Wall between two bays of a four-bay transceiver cage. It separates and earths the bays, carries a ground spring on each face, and keeps a kick-out spring's rail against the back wall.

Datum: back wall's outer face y = 0, board top z = 0. Millimetres.
- Bays 14 wide at 14.25 pitch; mouth at y = 49.05.
- Roof: z 9.6 to 9.85, with slots 0.35 x 2.1 at y 8, 26 and 45.
- Floor: z 0.4 to 0.65, from y = 12, with slots 0.35 x 3.1 at y 20 and 34.
- Back wall: 0.25 thick, with a slit 0.35 wide up to z 2.6; a bend joins it to the roof.
- Spring rail: 0.2 thick, on the back wall's inner face, from z 2.5 upward.
- Board: 2.4 thick, 1 mm plated holes at y 20 and 34.
- 60,000 a year.

Between two 14 mm bays at 14.25 mm pitch there is room for 0.25 mm. The wall must take solder and spot welds, so it is nickel silver, blanked flat from strip.

All its joints lie in its own plane, so it needs no bends. Three 2 mm tabs enter the roof and end flush with it. Two 3 mm feet pass the floor and stand on the board; from each a 0.7 mm tail goes through the board and comes out 1 mm below for soldering.

The rear edge stops at y = 0.45, which shuts the 0.2 mm spring rail in against the back wall. Below the rail a tab continues into the back wall's slit. Its top, at z = 2.5, carries the rail, so the spring can't drop. A notch in the upper rear corner clears the bend between roof and back wall.

The model, in OpenSCAD:

```openscad
// Cage divider, drawn flat: x here is the datum's y, from back wall to mouth, and y here is the datum's z, up from the board.

$fn = 96;

BOARD_T = 2.4;
CAGE_Z = 0.4;
CAGE_T = 0.25;
BAY_H = 8.95;
BAY_D = 48.8;
CAGE_L = BAY_D + CAGE_T;
CAGE_H = CAGE_Z + BAY_H + 2 * CAGE_T;
TAIL_W = 0.7;  // solder tails come through the board
TAIL_L = BOARD_T + 1;
FOOT_W = 3;
DIVIDER_TAILS = [20, 34];
DIVIDER_TABS = [8, 26, 45];
TAB_W = 2;
SLIT_H = 2.5;
KICK_T = 0.2;

// Rectangle from a to b across and from c to d up.
module spans(a, b, c, d) {
    translate([a, c]) square([b - a, d - c]);
}

module divider() {
    linear_extrude(height = CAGE_T, center = true) {
        difference() {
            spans(CAGE_T + KICK_T, CAGE_L, CAGE_Z + CAGE_T, CAGE_H - CAGE_T);
            spans(0, 2 * CAGE_T, CAGE_H - 3 * CAGE_T, CAGE_H);
        }
        spans(0, 1, CAGE_Z + CAGE_T, SLIT_H);  // enters the back wall's slit, and carries the kick-out spring's rail
        for (y = DIVIDER_TAILS) {
            spans(y - FOOT_W / 2, y + FOOT_W / 2, 0, 1);
            spans(y - TAIL_W / 2, y + TAIL_W / 2, -TAIL_L, 0);
        }
        for (y = DIVIDER_TABS)
            spans(y - TAB_W / 2, y + TAB_W / 2, 1, CAGE_H);
    }
}

divider();
```
